Belly of a small camera aircraft: it closes the hull and cools three processors. The datum is the seating plane under the hull, on the middle line; y runs to the tail.

- Hull edge, half widths: 16.5 mm at y -42, 17.5 at -26, 28 from -13 to 90, 17 at 101.5.
- M2 screws at (±13, -37.5), (±21.5, -14.5), (±23.4, 30), (±20.3, 91).
- Processor cans, 30 x 12.5 mm, at y 2, 15 and 66.3. Their faces lie 3.2 mm above the plane, with pads 16 x 10 x 1 mm of 3 W/mK to be squeezed slightly. Heat: up to 5 W in all.
- Looking down through it on the middle line: cameras with 5.6 mm barrels at y -10 and 78, ultrasonic transducers of 10 mm at 27 and 53.
- Two rubber feet, 24 x 5 mm in plan, at (±14.5, 72).
- The plate may hang at most 4 mm below the plane. The rear propellers fold under it: their blades pass 5 mm below the plane between (±13, -2) and (±19, 32), and 3.1 mm below it at their tips, (±25, 67).
- Outdoors, 0 to 40 °C; 400,000 a year.

Five watts have to leave through the belly, so the plate is metal. Die casting in A380 gives fins, seats and bosses in one shot, and paint protects it outdoors.

Three pedestals rise to 2.4 mm above the seating plane. That leaves 0.8 mm for each 1 mm pad. Even at full thickness a pad costs only 0.001 / (3 × 0.00016) = 2.1 K/W, or about 3.5 K for a third of the heat.

Underneath, ten grooves run fore and aft, so that air passes along them in flight. They are 3 mm deep at 3.5 mm pitch and leave a 1.2 mm floor. Their sides lean 3° for the die. The grooves stop at islands round the sensors and feet. A short rib crosses the fins behind the front camera.

The sensor bores flare outward to keep the view open. Each screw has a boss with a sunk head seat and 1.2 mm of metal under the head. The whole plate hangs 4 mm below the hull, which leaves about 1 mm to the folded blades; its flanks slope up to clear their tips.

CAD program (CadQuery, mm):

```python
"""Heat plate. z runs up, and the seating plane under the hull lies at z = 13."""

import math
import cadquery as cq

WALL = 1.2
CAST_DRAFT = 2
HEAD_SEAT = 4.0
BELLY_Z = 9
KEEL_Z = 13
HULL_HALF = [(16.5, -42, 2), (17.5, -26, 4), (28, -13, 4), (28, 90, 5), (17, 101.5, 4)]
GRILLE_SCREW = (13, -37.5)
SHOULDER_SCREW = (21.5, -14.5)
WAIST_SCREW = (23.4, 30)
TAIL_SCREW = (20.3, 91)
CAN_Y = (2, 15, 66.3)
PEDESTAL_Z = 15.4
SONARS, DOWN_EYES, FOOT_X, FOOT_Y = (27, 53), (-10, 78), 14.5, 72


def both(half):
    """A plan from its +x half."""
    return [*half, *((-p[0], *p[1:]) for p in reversed(half))]


def pairs(*spots):
    return [(s * x, y) for x, y in spots for s in (1, -1)]


def rect(x0, x1, y0, y1, r):
    return [(x0, y0, r), (x1, y0, r), (x1, y1, r), (x0, y1, r)]


def outline(plan, grow, z):
    """The wire through corners (x, y, radius), counterclockwise, moved outward by grow."""
    p = [cq.Vector(x, y, z) for x, y, _ in plan]
    corners = []
    for k, c in enumerate(plan):
        a, b = (p[k] - p[k - 1]).normalized(), (p[(k + 1) % len(p)] - p[k]).normalized()
        turn = math.atan2(a.cross(b).z, a.dot(b))
        out = cq.Vector(a.y + b.y, -a.x - b.x, 0).normalized()
        tip, bulge = p[k] + out * (grow / math.cos(turn / 2)), math.copysign(1, turn)
        r = c[2] + grow * bulge
        leg = r * math.tan(abs(turn) / 2)
        corners.append((tip - a * leg, tip - out * (bulge * r * (1 / math.cos(turn / 2) - 1)), tip + b * leg))
    edges = []
    for k, (start, middle, end) in enumerate(corners):
        edges.append(cq.Edge.makeThreePointArc(start, middle, end))
        edges.append(cq.Edge.makeLine(end, corners[(k + 1) % len(p)][0]))
    return cq.Wire.assembleEdges(edges)


def prism(plan, z0, z1, draft, grow=0.0):
    """The plan at z0, drawn to z1; it narrows on the way by draft."""
    inset = abs(z1 - z0) * math.tan(math.radians(draft))
    return cq.Workplane(obj=cq.Solid.makeLoft([outline(plan, grow, z0), outline(plan, grow - inset, z1)], True))


def block(x0, x1, y0, y1, z0, z1, draft):
    inset = abs(z1 - z0) * math.tan(math.radians(draft))
    return (
        cq.Workplane("XY", origin=((x0 + x1) / 2, (y0 + y1) / 2, z0))
        .rect(x1 - x0, y1 - y0)
        .workplane(offset=z1 - z0)
        .rect(x1 - x0 - 2 * inset, y1 - y0 - 2 * inset)
        .loft(ruled=True)
    )


def posts(spots, d, z0, z1, draft):
    """Round bosses or holes, d across at z0."""
    height = abs(z1 - z0)
    cone = cq.Solid.makeCone(
        d / 2,
        d / 2 - height * math.tan(math.radians(draft)),
        height,
        cq.Vector(0, 0, z0),
        cq.Vector(0, 0, math.copysign(1, z1 - z0)),
    )
    return cq.Workplane("XY").pushPoints(spots).eachpoint(lambda loc: cone.moved(loc))


def beyond(origin, normal, wall):
    """The space outside a sloping facet, a wall's thickness back from it."""
    return cq.Workplane(cq.Plane(origin=origin, normal=normal)).workplane(offset=-wall).rect(500, 500).extrude(100)


HULL = both(HULL_HALF)


def plate_skin(wall=0.0):
    rise = KEEL_Z - 1.4 - BELLY_Z
    skin = prism(HULL, KEEL_Z + bool(wall), BELLY_Z + wall, 4, -wall)
    for s in (1, -1):
        skin = skin.cut(beyond((s * 18.5, 0, BELLY_Z), (s * rise, 0, 18.5 - 28), wall))
    return skin.cut(beyond((0, 90, BELLY_Z), (0, rise, 90 - 101.5), wall))


fin_pitch, floor = 3.5, KEEL_Z - 1
screws = pairs(GRILLE_SCREW, SHOULDER_SCREW, WAIST_SCREW, TAIL_SCREW)
sonars = [(0, y) for y in SONARS]
down_eyes = [(0, y) for y in DOWN_EYES]
feet = [rect(x - 2.6, x + 2.6, FOOT_Y - 12.1, FOOT_Y + 12.1, 0.3) for x in (FOOT_X, -FOOT_X)]

plate = plate_skin().cut(plate_skin(WALL))
plate = plate.union(block(-18.2, 18.2, -22, 88.5, BELLY_Z + 0.5, floor + WALL, 3))

groove = block(-1.15, 1.15, -20.5, 87, BELLY_Z - 0.1, floor, 3).val()
grooves = (
    cq.Workplane("XY")
    .rarray(fin_pitch, 1, 10, 1)
    .eachpoint(lambda loc: groove.moved(loc))
    .combine()
    .cut(posts(sonars, 14.6, 8, 13, -3))
    .cut(posts(down_eyes, 9.2, 8, 13, -3))
)
for f in feet:
    grooves = grooves.cut(prism(f, 8, 13, -CAST_DRAFT, 1.3))
plate = plate.cut(grooves)

# a rib across the fins behind the front camera
plate = plate.union(block(-7.5, 7.5, -2.6, -1.4, floor + 0.1, BELLY_Z + 0.6, 3))

# pedestals under the processors
for y in CAN_Y:
    plate = plate.union(prism(rect(-8.2, 8.2, y - 5.2, y + 5.2, 1), floor + WALL, PEDESTAL_Z, 3))

plate = (
    plate.union(plate_skin(0.5).intersect(posts(screws, 6.2, KEEL_Z, BELLY_Z, -CAST_DRAFT)))
    .cut(posts(screws, HEAD_SEAT + 0.3, 8, KEEL_Z - WALL, 1.5))
    .cut(posts(screws, 2.5, KEEL_Z, 8, -CAST_DRAFT))
    .cut(posts(sonars, 10.1, floor + WALL, 10, -CAST_DRAFT))
    .cut(posts(sonars, 12.6, 8, 11, 18))
    .cut(posts(down_eyes, 5.7, floor + WALL, 10, -CAST_DRAFT))
    .cut(posts(down_eyes, 7, 8, 11, 10))
)
for f in feet:
    plate = plate.cut(prism(f, KEEL_Z - WALL, 8, -CAST_DRAFT))

result = plate
```
